Three children's boxes stand side by side on this shelf and are dragged in and out daily, a load of 190 N in all; another row below leaves only 12 mm for sag over the years. It fits between cabinet sides 849 mm apart. Measured forward from the face of the 4 mm thick back, a future door limits it to 356.5 mm, and two supports on each side stand at 57 and 309 mm: each is 5 mm thick, 13 mm wide and 22.5 mm long, with a ribbed 5 mm peg rising 7 mm, 16 mm in from the side. The back can hold the rear edge with 3.5 x 25 mm screws at mid-width and 280 mm to either side. We need 1,500 a year, for heated rooms.

Creep matters more than strength here. An 18 mm MDF shelf held only at its ends sags about 4.3 mm at first, and perhaps three times that over years, which is more than the 12 mm allows. So its rear edge bears on the back through three screws, in 2.5 mm pilots 21.5 mm deep.

The board is routed from melamine-faced sheet, 848 mm long for 0.5 mm of play at each end. It is 354 mm deep, leaving 2 mm for front edging before the door's limit.

Pockets 5 mm deep and 14 mm wide take the supports flush, so they do not catch the boxes below. Peg holes reach 13 mm from the underside, leaving 5 mm of unbroken top. The ribbed pegs grip there and keep a dragged box from drawing the shelf forward.

The model, in CadQuery:

```python
"""Lower shelf, underside at z = 0. y runs rearward from the cabinet's mid-depth; the back's face is at y = 170."""

import cadquery as cq

WIDTH = 891
BOARD = 18
EDGING = 2
OVERHANG = 3                  # of the horizontal panels, all round
OPENING_W = WIDTH - 2 * (OVERHANG + BOARD)
LEFT = -1
RIGHT = 1
BACK_Y = 170                  # inner face of the back, which the shelf's rear edge meets
PANEL = 4
PLAY = 0.5
SYSTEM_D = 5
SHELF_L, SHELF_FRONT = OPENING_W - 2 * PLAY, -186
SHELF_REAR = BACK_Y
SUPPORT_Y = (-139, 113)
BACK_SCREW_X = (-280, 0, 280)                                 # the lower back carries the box shelves' rear edges
POCKET_W, SUPPORT_IN, PEG_H = 14, 16, 7                       # a shelf is pushed down on its supports' locking pegs
PEG_DEPTH = SYSTEM_D + PEG_H + 2 * PLAY                       # from the shelf's underside
BACK_SCREW_L = 25
PILOT_D = 2.5
BACK_PILOT_DEPTH = BACK_SCREW_L - PANEL + PLAY
SEATS = [(hand * OPENING_W / 2, y) for hand in (LEFT, RIGHT) for y in SUPPORT_Y]
PEG_HOLES = [(hand * (OPENING_W / 2 - SUPPORT_IN), y) for hand in (LEFT, RIGHT) for y in SUPPORT_Y]

shelf = (
    cq.Workplane("XY")
    .moveTo(0, SHELF_FRONT + EDGING)
    .box(SHELF_L, SHELF_REAR - SHELF_FRONT - EDGING, BOARD, centered=(True, False, False))
)

# The supports lie flush in pockets
pockets = (
    cq.Workplane("XY")
    .pushPoints(SEATS)
    .slot2D(2 * SUPPORT_IN + POCKET_W, POCKET_W)
    .extrude(SYSTEM_D)
)
peg_holes = cq.Workplane("XY").pushPoints(PEG_HOLES).circle(SYSTEM_D / 2).extrude(PEG_DEPTH)

back_pilots = (
    cq.Workplane("XZ", origin=(0, SHELF_REAR, BOARD / 2))
    .pushPoints([(x, 0) for x in BACK_SCREW_X])
    .circle(PILOT_D / 2)
    .extrude(BACK_PILOT_DEPTH)
)

result = shelf.cut(pockets).cut(peg_holes).cut(back_pilots)
```
